In the nose of a small camera drone, a clear cover keeps fingers and dust off a fixed-focus camera with a 70° view, whose front is 1.45 mm behind the cover's seat. It is glued into a round bezel with a 5.8 mm bore, on a ledge that starts at 4.8 mm diameter and lies 1.1 mm below the bezel's face. Styling wants a gently domed front like a real lens, standing no more than 0.5 mm out of the bezel, but the picture's focus must not change; 300,000 a year.

A domed front with a flat back would be a lens. With a front radius of 13.9 mm and an index of 1.49, its focal length would be 13.9 / 0.49 = 28 mm, enough to put a fixed-focus camera out.

So the back is hollowed to a radius of 13.5 mm over the 4.8 mm clear opening. The difference between the radii, 0.36 mm, is the wall of 1.09 mm times 0.49 / 1.49, which makes the power of the two faces cancel.

It is moulded in clear acrylic in a polished tool, which gives both curved faces without grinding, and gated at the rim, outside the view. The rim is 5.74 mm across, leaving 0.03 mm a side, and 1.0 mm high. The dome adds 0.3 mm, so its centre stands 0.2 mm out of the bezel. A flat ring outside the hollow sits on the ledge.

A fully round rim would have no room for the gate's stub: trimming leaves about 0.1 mm, and the bore allows 0.03 mm. So the rim has a flat 0.2 mm deep, which is 2.1 mm wide, with a gate 1 mm wide in its middle. The stub then stays inside the 5.74 mm circle, and the flat stays 0.27 mm clear of the hollow, so that the ring still meets the ledge all round.

The part in FreeCAD (millimetres):

```python
"""Lens window."""

import math
import FreeCAD as App
import Part
from FreeCAD import Vector

GLASS_D = 5.8
GLASS_T = 1.3
GLASS_BULGE = 0.3
GLASS_CLEAR, GLASS_INDEX = 4.8, 1.49
GATE_FLAT = 0.2  # depth of the flat on the rim


def make_lens_window():
    """A dome of even wall: its hollow back cancels the power of its front."""
    rim, clear = GLASS_D / 2 - 0.03, GLASS_CLEAR / 2
    front = (rim**2 + GLASS_BULGE**2) / (2 * GLASS_BULGE)
    back = front - (GLASS_T - clear**2 / (2 * front)) * (1 - 1 / GLASS_INDEX)
    hollow = back - math.sqrt(back**2 - clear**2)
    glass = Part.makeCylinder(rim, 2 * GLASS_T)
    glass = glass.makeChamfer(0.15, [e for e in glass.Edges if e.CenterOfMass.z < 0.01])
    glass = glass.common(Part.makeSphere(front, Vector(0, 0, GLASS_T - front)))
    glass = glass.cut(Part.makeSphere(back, Vector(0, 0, hollow - back)))
    # the gate's stub stands on this flat, inside the rim's circle
    flat = Part.makeBox(GLASS_D, 1, 3 * GLASS_T, Vector(-GLASS_D / 2, GATE_FLAT - rim - 1, -1.5 * GLASS_T))
    return glass.cut(flat)


result = make_lens_window()
Part.show(result)
```
